The upright back of a carrier robot stands on two steel posts, and each post needs a foot to spread its load into the deck; that makes 40 a year. Measured from the post's centre, with x forward, the post is 44 mm long in x and 6 mm thick. The deck and the tube under it have M8 bolt positions at x −10 and 38, y ±23. A shove at the top of the back puts 127 N·m into each post, bending it forwards. The back's panel stands 28 mm behind the centre and the deck ends 55 mm ahead of it. A plastic shell slides over from the front, with its lower edge 10 mm above the deck.

The post is steel and gets welded on, so the foot is S235 too: a laser-cut plate, 76 × 72 × 8 mm.

The shove tips the post forwards, so the plate reaches 52 mm ahead of the post's centre and only 24 mm behind it. Pivoting on the front edge, the two rear bolts have a 62 mm lever and pull 127 / 0.062 = 2.05 kN between them. The toe stands 30 mm ahead of the post, which gives 61 N·m across 72 mm of width, or 80 MPa. Mild steel yields at 235 MPa.

The bolts are countersunk, so the shell slides over a flat top. An M8 countersink is 4.5 mm deep, and in 8 mm plate that leaves 3.5 mm under the cone. The heads stay 11 mm from the post's faces, which leaves room for the weld beads.

The model, in build123d:

```python
"""Back foot."""

from build123d import *

BACK_FOOT_X, BACK_FOOT_W, BACK_FOOT_T, BACK_FOOT_HOLES = (-24, 52), 72, 8, [(x, y) for x in (-10, 38) for y in (-23, 23)]  # about its post


def block(xs, ys, zs, corner=0, on=Plane.XY, mode=Mode.ADD):
    with BuildSketch(on.offset(zs[0])) as sketch:
        with Locations((sum(xs) / 2, sum(ys) / 2)):
            size = abs(xs[1] - xs[0]), abs(ys[1] - ys[0])
            RectangleRounded(*size, corner) if corner else Rectangle(*size)
    extrude(sketch.sketch, zs[1] - zs[0], dir=on.z_dir, mode=mode)


def span(size, middle=0):
    return middle - size / 2, middle + size / 2


def countersink(d, clear, at, on, depth):
    """For an ISO 10642 screw whose head lies flush with the plane."""
    with Locations(*[on.location * Pos(*p) for p in at]):
        CounterSinkHole(clear / 2, 1.12 * d, depth, 90)


with BuildPart() as foot:
    block(BACK_FOOT_X, span(BACK_FOOT_W), (0, BACK_FOOT_T), 6)
    countersink(8, 9, BACK_FOOT_HOLES, Plane.XY.offset(BACK_FOOT_T), BACK_FOOT_T)

result = foot.part
```
